This is the turntable of a small laser scanner. It turns at 300 rpm, driven by a round 1.5 mm belt, and reports its angle.

Datum: the axis, at the bearing's lower face; z up.

- Bearing: 26 mm outside, 5 mm wide. Its outer ring turns with the table. Its inner ring, 17 mm inside, sits on a fixed hub that reaches z = 6.2 and is at most 17.3 mm wide above the ring. The range finder sends its data down through this hub by light, so the middle must stay open.
- The belt runs at z = 1.8, at a 25 mm radius.
- A power coil, 36 mm inside, 40 mm outside and 7 mm high, is bonded in from z = -1.5 to 5.5. Its wires must reach the top. A fixed coil, 31 mm inside and 35 mm outside, stands within it from z = -4.5 to 2.5.
- The range finder, 34 g, screws down at x = ±19, y = 8, z = 13.5.
- A hood with a 26.55 mm inner radius stands at z = 7.5.
- An optical fork straddles radii 22.7 to 23.9 mm. Its slot is open from above down to z = -4.4.
- A fixed plate lies at z = -4.5. The space round the table has a 36 mm radius, but up to z = 0.5 two posts on the plate narrow it to 27.1 mm.

Yearly quantity: 60,000.

One ABS moulding can be pulley, bearing seat, code ring and platform, so all of them share one axis without any fitting. Loads are tiny; roundness matters more.

The bearing presses into a seat of 25.86 to 25.98 mm and snaps past a small bead, so it can't creep out. A shoulder above it sets the height. The platform is 2 mm thick with a 28 mm radius. The coil fits in the ring-shaped room under it, and a 2.4 mm hole leads its wires up.

The belt lies in a V-groove, which two half slides form. Fifteen teeth hang below it into the fork. Fourteen are 4.8 mm wide and give angle and speed; one is 2.2 mm wide and marks home.

On top, two bosses 6 mm high carry the range finder, and a low ring centres the hood.

CAD program (CadQuery, mm):

```python
"""Lidar rotor. The brief's datum, the bearing's lower face, lies at z = 62.5 here."""

import math
import cadquery as cq

DRAFT, DEEP = 1, 0.6  # degrees, on short and on deep walls
PILOT = {2.2: 1.75}  # cored holes for thread-forming screws
LIDAR_Z = 56
BELT_Z = 64.3
PLATFORM_Z = 70
HEAD_R = 28
BELT_R = 25
COIL_LEADS = [(0, 16.5), (-13, -14)]
HEAD_SCREWS = [(19, 8), (-19, 8)]


def turned(*profile):
    """A solid of revolution about z from corners (r, z)."""
    return cq.Workplane("XZ").polyline(profile).close().revolve(360, (0, 0, 0), (0, 1, 0))


def cones(points, start, end, r_start, r_end):
    """Upright cones from start up to end, one at each point."""
    cone = cq.Solid.makeCone(r_start, r_end, end - start, cq.Vector(0, 0, start), cq.Vector(0, 0, 1))
    return cq.Workplane("XY").pushPoints(points).eachpoint(lambda loc: cone.moved(loc))


def bosses(body, points, screw, top, root, depth=7):
    """Screw bosses that widen toward their root, each with its cored pilot hole."""
    lean = math.tan(math.radians(DEEP))
    r, pilot_r = screw + 0.2, PILOT[screw] / 2
    body = body.union(cones(points, root, top, r + (top - root) * lean, r))
    return body.cut(cones(points, top - depth, top, pilot_r - depth * lean, pilot_r))


BEARING_Z = 62.5
INDEX_R = (22.7, 23.9)
INDEX_Z = LIDAR_Z + 2.6
INDEX_TEETH = 15


def belt_groove(r):
    """Corners of a V-groove whose round belt runs at radius r."""
    return [(r + 0.6, BELT_Z - 2.2), (r + 0.6, BELT_Z - 1.45), (r - 0.8, BELT_Z - 0.3), (r - 0.8, BELT_Z + 0.3), (r + 0.6, BELT_Z + 1.45)]


def index_tooth(half_width):
    """A tooth on the x axis, whose four sides lean in toward its tip."""
    root = BELT_Z - 2.2
    lean = (root - INDEX_Z) * math.tan(math.radians(DRAFT))
    inner, outer = INDEX_R
    rim = turned((inner, root), (outer, root), (outer - lean, INDEX_Z), (inner + lean, INDEX_Z))
    bar = (
        cq.Workplane("YZ", origin=(20, 0, 0))
        .polyline([(-half_width, root), (half_width, root), (half_width - lean, INDEX_Z), (lean - half_width, INDEX_Z)])
        .close()
        .extrude(10)
    )
    # The rim's seam is turned away from the tooth.
    return rim.rotate((0, 0, 0), (0, 0, 1), 180).intersect(bar)


under = PLATFORM_Z - 2
rotor = turned(
    (BELT_R - 2.4, BELT_Z - 2.2), *belt_groove(BELT_R), (BELT_R + 0.6, BELT_Z + 2.2), (BELT_R - 0.4, BELT_Z + 2.6),
    (BELT_R - 0.3, under), (HEAD_R, under), (HEAD_R - 0.05, PLATFORM_Z), (11.65, PLATFORM_Z), (11.6, BEARING_Z + 5),
    (12.93, BEARING_Z + 5), (12.99, BEARING_Z), (12.8, BEARING_Z - 0.15), (12.8, BEARING_Z - 0.4),
    (13.3, BEARING_Z - 1.2), (14.7, BEARING_Z - 1.2), (14.8, under), (BELT_R - 2.6, under),
)

# The teeth give the head's angle and speed; the narrow one marks home.
rotor = rotor.union(index_tooth(1.1))
tooth = index_tooth(2.4)
for k in range(1, INDEX_TEETH):
    rotor = rotor.union(tooth.rotate((0, 0, 0), (0, 0, 1), 360 / INDEX_TEETH * k))

rotor = bosses(rotor, HEAD_SCREWS, 2.2, PLATFORM_Z + 6, PLATFORM_Z - 0.1, 6.5)

lean = 2 * math.tan(math.radians(DRAFT))
rotor = rotor.union(
    turned(
        (HEAD_R - 2.8, PLATFORM_Z), (HEAD_R - 1.5, PLATFORM_Z),
        (HEAD_R - 1.5 - lean, PLATFORM_Z + 2), (HEAD_R - 2.8 + lean, PLATFORM_Z + 2),
    )
)

rotor = rotor.cut(
    cq.Workplane("XY").workplane(offset=under - 1).pushPoints([COIL_LEADS[1]]).circle(1.2).extrude(4)
)

result = rotor
```
